The coil of a 24 V, 12 W brake is wound on this bobbin, then potted in a ring groove of an iron body: 27 mm inside, 39.4 outside, 15.5 deep. It must hold 1000 turns of 0.224 mm enamelled wire, about 0.25 over the enamel, under a wrap of tape, and insulate them from the iron at over 120 °C. From the groove's floor up, a notch 6.6 wide, centred 2.5 to the left of the axis as seen from the groove's open end with the notch on top, runs out to the body's rim, which is flat at 24.8 from the axis. A two-way socket, 5.75 x 4.05 mm, must stand there with its middle 22.3 from the axis, where a plug reaches it from outside. Plan for 10,000 a year.

Winding room is what counts here, so the walls are as thin as I dare: flanges of 1 at the rim and a barrel of 0.9 to 1.05. Between them lies a space 13 long and 5 high, or 65 mm². A thousand turns at 0.25 fill 62.5 if laid square, in 20 layers that take the whole height of 5. The bobbin is open on the outside, where only the tape parts the coil from the iron. So the coil has to be wound in neat layers, each in the grooves of the last: they then stand about 4.4 high, and up to 5 only where turns cross, which leaves room for a wrap of 0.05 tape inside the groove.

PBT-GF30 V0 takes the heat and flows into such walls. It is injection moulded, with two slides round the barrel. The bore widens by 0.15 on the radius for the core pin, and the flanges thicken by 0.15 toward the barrel. R0.5 inside and R1.5 at the bore's mouths keep the wall even round each corner.

Outside it is 39.2, 0.1 clear a side in the groove, and it is 15.3 long. A tab 6.2 wide on the rear flange fits the notch, clocks the bobbin and carries the socket. It ends at 24.6, inside the rim.

CAD program (build123d, mm):

```python
"""Brake bobbin. The tab on its rear flange clocks it in the magnet body's notch, and carries the coil's socket."""

from build123d import *

COIL_ROOM, COIL_ROOM_L, LEAD_NOTCH_W = (27, 39.4), 15.5, 6.6
BOBBIN_T = 1
BARREL_T = 0.9
BOBBIN_TAPER = 0.15
BOBBIN_PLAY = 0.1
BOBBIN_TAB_END = 24.6
BOBBIN_L = COIL_ROOM_L - 2 * BOBBIN_PLAY
BOBBIN_FILLET = BOBBIN_T / 2
BOBBIN_MOUTH_R = BOBBIN_FILLET + BOBBIN_T  # the wall runs evenly from the barrel into each flange
SIGNAL_HOLE = (-2, 2)  # the hole by which the coil's lead enters the brake's housing, from the middle of the cable outlet over it; the notch is in line with this hole
BRAKE_OUTLET_AT = (-113, -4.5)
LEAD_NOTCH_AT = BRAKE_OUTLET_AT[1] + SIGNAL_HOLE[1]


def outline(points, plane=Plane.XY):
    """A face through points (u, v) or (u, v, corner radius)."""
    with BuildSketch(plane) as sketch:
        with BuildLine():
            Polyline([p[:2] for p in points], close=True)
        make_face()
        for u, v, r in (p for p in points if len(p) == 3):
            fillet(sketch.vertices().sort_by_distance((u, v, 0))[0], r)
    return sketch.sketch


def half_section(points):
    """The (r, z) section of a turned shape."""
    return outline(points, Plane.XZ)


BOBBIN_BORE, BOBBIN_D = COIL_ROOM[0] + BOBBIN_PLAY, COIL_ROOM[1] - 2 * BOBBIN_PLAY
BOBBIN_ROOT = BOBBIN_T + BOBBIN_TAPER
BARREL_D = BOBBIN_BORE + 2 * (BARREL_T + BOBBIN_TAPER)

bore, barrel, rim = BOBBIN_BORE / 2, BARREL_D / 2, BOBBIN_D / 2
with BuildPart() as bobbin:
    revolve(half_section([(bore, 0, BOBBIN_MOUTH_R), (rim, 0), (rim, BOBBIN_T), (barrel, BOBBIN_ROOT, BOBBIN_FILLET), (barrel, BOBBIN_L - BOBBIN_ROOT, BOBBIN_FILLET),
                          (rim, BOBBIN_L - BOBBIN_T), (rim, BOBBIN_L), (bore + BOBBIN_TAPER, BOBBIN_L, BOBBIN_MOUTH_R)]), Axis.Z)
    with BuildSketch():
        with Locations((LEAD_NOTCH_AT, BOBBIN_TAB_END)):
            RectangleRounded(LEAD_NOTCH_W - 4 * BOBBIN_PLAY, BOBBIN_TAB_END - barrel - 2, 0.5, align=(Align.CENTER, Align.MAX))
    extrude(amount=BOBBIN_T)

result = bobbin.part
```
